Blue light for a fluorescence reader comes from one LED, and this part holds it in line with its optics and carries off its heat. Counting back from the front face, it takes a glass filter, 15 x 1.5 mm, flush with that face; a soft ring of 2 mm cord; a plano-convex lens, 12 mm across and 4.34 mm thick, curved side forward; and the LED on a round 10 mm board, 3.9 mm high with its dome. A thin cover plate with four M2 holes on a 14.4 mm square closes the front, and the glass must not be clamped hard. A sheet-metal arm, 2.28 mm thick, holds the back with two M3 screws 10 mm apart. The LED takes 350 mA at 3.1 V, and its two 1 mm wires leave at one side. Light may leave only at the front. Twenty a year are needed.

The LED turns about 1.1 W mostly into heat, so the holder is also its heat sink. A 20 x 20 x 21 mm aluminium block has some 25 cm² of surface; at 10 W/m²K it warms by roughly 40 K even without help from the arm. Black anodising cuts reflections.

Three stepped bores, cut in one set-up, keep the optics on one axis. The filter's seat is 1.7 mm deep for 1.5 mm of glass: the soft ring on the lens presses the filter against the cover, 0.2 mm clear of its floor, so the screws never squeeze it. The lens rests on a step at 6.05 mm. The LED is bonded at 12.5 mm, and its dome stays 2.5 mm behind the lens.

Behind the LED 8.5 mm of metal remains, enough for two blind M3 threads that don't break through. A 4 mm side hole takes the wires in a sleeve; the gap left round them in its bore must be sealed against light.

The part in build123d (millimetres):

```python
"""Lamp head. Origin in the middle of its face; it is the LED's heat sink too."""

from build123d import *

UP = (Align.CENTER, Align.CENTER, Align.MIN)
DOWN = (Align.CENTER, Align.CENTER, Align.MAX)
NY = (0, -1, 0)
NZ = (0, 0, -1)
PITCH = {2: 0.4, 2.5: 0.45, 3: 0.5, 4: 0.7}


def corners(dx, dy, x=0, y=0):
    return [(x + i * dx / 2, y + j * dy / 2) for i in (-1, 1) for j in (-1, 1)]


WIRE_HOLE = 4
LAMP_SCREW = 5
LAMP_W, LAMP_LEN, LAMP_R = 20, 21, 3
LAMP_BORES = [(15.1, 1.7), (12.1, 6.05), (10.4, 12.5)]  # filter, lens, LED: diameter and depth
LAMP_WIRE_Z = -8.5
BEZEL_SCREWS = corners(14.4, 14.4)


def facing(at, z_dir, x_dir=None):
    """A place with its z axis along z_dir."""
    return Plane(at, x_dir=x_dir, z_dir=z_dir).location


def turned(points):
    """The half section (r, z) of a round piece."""
    with BuildSketch(Plane.XZ) as section:
        with BuildLine():
            Polyline(*points, close=True)
        make_face()
    return section.sketch


def tapped_tool(d, depth):
    """A blind thread, drilled four pitches deeper."""
    core = d - PITCH[d]
    drilled = depth + 4 * PITCH[d]
    with BuildPart() as tool:
        revolve(turned([(0, 0), (d / 2, 0), (d / 2, -depth), (core / 2, -depth), (core / 2, -drilled), (0, -drilled - 0.3 * core)]), Axis.Z)
    return tool.part


LAMP_THREAD, BEZEL_THREAD = 4.5, 5

with BuildPart() as head:
    with BuildSketch():
        RectangleRounded(LAMP_W, LAMP_W, LAMP_R)
    extrude(amount=-LAMP_LEN)
    for d, depth in LAMP_BORES:
        Cylinder(d / 2, depth, align=DOWN, mode=Mode.SUBTRACT)
    small, large = tapped_tool(2, BEZEL_THREAD), tapped_tool(3, LAMP_THREAD)
    with Locations(*BEZEL_SCREWS):
        add(small, mode=Mode.SUBTRACT)
    with Locations(*[facing((s * LAMP_SCREW, 0, -LAMP_LEN), NZ) for s in (-1, 1)]):
        add(large, mode=Mode.SUBTRACT)
    with Locations(facing((0, 0, LAMP_WIRE_Z), NY)):
        Cylinder(WIRE_HOLE / 2, LAMP_W, align=UP, mode=Mode.SUBTRACT)

result = head.part
```
